- Pivot pin used in six places on a parts washer: two lid hinges and four basket rollers.
- Datum: the outer face on which its head bears.
- Hinge: three 10 mm lugs with 0.5 mm gaps, 31 mm overall. The outer lugs have 10.2 mm holes, the middle one a bronze bush of 10 mm bore.
- Roller: a channel 30 mm wide outside with 3 mm cheeks and reamed 10 mm holes. Between the cheeks turns a roller with a 20 mm long bush of 10 mm bore.
- Worst load: 2.3 kN on a roller, when two of the four carry the whole basket, 4.3 kN of parts and 0.3 kN of its own weight.
- It must come out with hand tools for service, and must not work loose.
- Detergent at 80 °C; no greasing.
- Six per machine, 360 a year.

One pin for both jobs means one part to turn and stock. The roller sets the strength. With the cheeks' centres 27 mm apart and the load spread over the 20 mm bush, the bending moment is 1,150 x 8.5 = 9.8 N·m, which gives 101 MPa in a 9.95 mm shank. Stainless 304 carries that and doesn't rust into its holes. The 0.05 mm under size lets it slide in by hand.

The length under the head is 31.5 mm, so the hinge keeps 0.5 mm of play and the roller's channel 1.5 mm. A 15 mm head, 3 mm thick, stops one end. At the other a groove 8 mm in diameter and 1.1 mm wide takes a standard snap-on clip, with 2.9 mm of tail behind it. Both ends have 0.5 mm chamfers. The pin is turned from bar and passivated.

CAD program (CadQuery, mm):

```python
"""Long pin."""

import cadquery as cq

BAR = 10
PLAY = 0.5
PIN, CLIP_GROOVE, CLIP_SLOT, PIN_TAIL = 10, 8, 1.1, 4  # for DIN 6799 clips
LONG_GRIP = 3 * (BAR + PLAY)


def pin(grip, head_diameter, head_height):
    """Its shank runs from z = 0 to grip, where its clip sits."""
    return (
        cq.Workplane("XY")
        .circle(head_diameter / 2)
        .extrude(-head_height)
        .faces(">Z")
        .workplane()
        .circle((PIN - 0.05) / 2)
        .extrude(grip)
        .faces(">Z")
        .workplane()
        .circle(CLIP_GROOVE / 2)
        .extrude(CLIP_SLOT)
        .faces(">Z")
        .workplane()
        .circle((PIN - 0.05) / 2)
        .extrude(PIN_TAIL - CLIP_SLOT)
        .faces("<Z or >Z")
        .edges()
        .chamfer(0.5)
    )


result = pin(LONG_GRIP, 15, 3)
```
